- Rises out of a tugger's deck into a cart and pulls it.
- Datum: deck top. Pin's top at 0 when lowered, +50 when raised; the heights below are for the raised pin.
- Guides: two bronze bushes, 30.05 mm bore, at −41 to −11 and −134 to −104.
- Cart's socket: 33 mm bore from +28 to +46; below it a funnel of 22° to the axis, 47 mm wide at its mouth. The pin may arrive 10 mm off centre.
- An 8 mm plate with a 25 mm bore, bevelled 1 mm at its upper edge, moves the pin; its top is at −138. It must stay fixed both ways.
- A spring, 15 mm across, stands on a fixed rod inside the pin's outline and pushes up at −34. The rod ends at −91.
- Pull: 1,030 N sideways at +35.
- Grit from the floor; thousands of strokes a year.
- 240 a year.

It slides in bronze and scrapes along a steel funnel, so the surface matters more than strength. I turn it from C45, induction-harden shank and nose, grind it and hard-chrome it to 29.97 mm.

Bending is mild. The pull acts 61 mm above the upper bush's middle, and 1,030 × 61 / 2,650 mm³ gives 24 MPa.

That spare strength pays for a 17 mm bore, 120 mm deep from below. The spring works inside the pin and needs no height of its own. With the pin down, the bore's end still clears the rod by 7 mm.

The nose tapers at 22°, like the funnel, to a tip 21 mm across. Against a 47 mm mouth it can be 13 mm off and still enter.

Below, a 25 mm neck takes the plate by a light press fit against a shoulder, and a circlip groove locks it from underneath. A 0.8 mm bevel fills the corner under the shoulder. Overall length is 204 mm.

The part in CadQuery (millimetres):

```python
"""Tow pin.

Its lower end stands on z = 0, which is 154 below the deck's top when the pin is raised.
DECK_Z, PIN_TOP, PIN_BOTTOM and LIFT_Z are heights above the floor, with the pin raised.
"""

import math
import cadquery as cq

PLATE_T = 8
DECK_Z = 306
PIN_D = 30
PIN_PLAY = 0.03
STROKE = 50
PIN_TOP, PIN_BOTTOM, PIN_NECK, NECK_GRIP, PIN_BORE, PIN_BORE_DEPTH = DECK_Z + STROKE, 152, 25, 0.04, 17, 120
NECK_FILLET = 0.8
LEAD_IN, PIN_NOSE = 22, 8.5  # degrees from the axis, on the pin's nose and in the cart's funnel
CLIP_GROOVE, CLIP_T = 23.9, 1.2  # DIN 471 for a 25 shaft
LIFT_Z = 168


def half_section(points):
    """Half section of a round piece, as (radius, z)."""
    return cq.Workplane("XZ").polyline(points).close()


def pin_profile():
    r, neck, groove = (PIN_D - PIN_PLAY) / 2, (PIN_NECK + NECK_GRIP) / 2, CLIP_GROOVE / 2
    shoulder, length = LIFT_Z - PIN_BOTTOM, PIN_TOP - PIN_BOTTOM
    clip, tip = shoulder - PLATE_T, r - PIN_NOSE * math.tan(math.radians(LEAD_IN))
    return [(0, 0), (neck - 0.5, 0), (neck, 0.5), (neck, clip - CLIP_T - 0.1), (groove, clip - CLIP_T - 0.1), (groove, clip), (neck, clip),
            (neck, shoulder - NECK_FILLET), (neck + NECK_FILLET, shoulder), (r - 0.5, shoulder), (r, shoulder + 0.5),
            (r, length - 1 - PIN_NOSE), (tip, length - 1), (tip - 1, length), (0, length)]


pin = (
    half_section(pin_profile())
    .revolve(360, (0, 0, 0), (0, 1, 0))
    .faces("<Z")
    .workplane(origin=(0, 0, 0))
    .hole(PIN_BORE, PIN_BORE_DEPTH)
)

result = pin
```
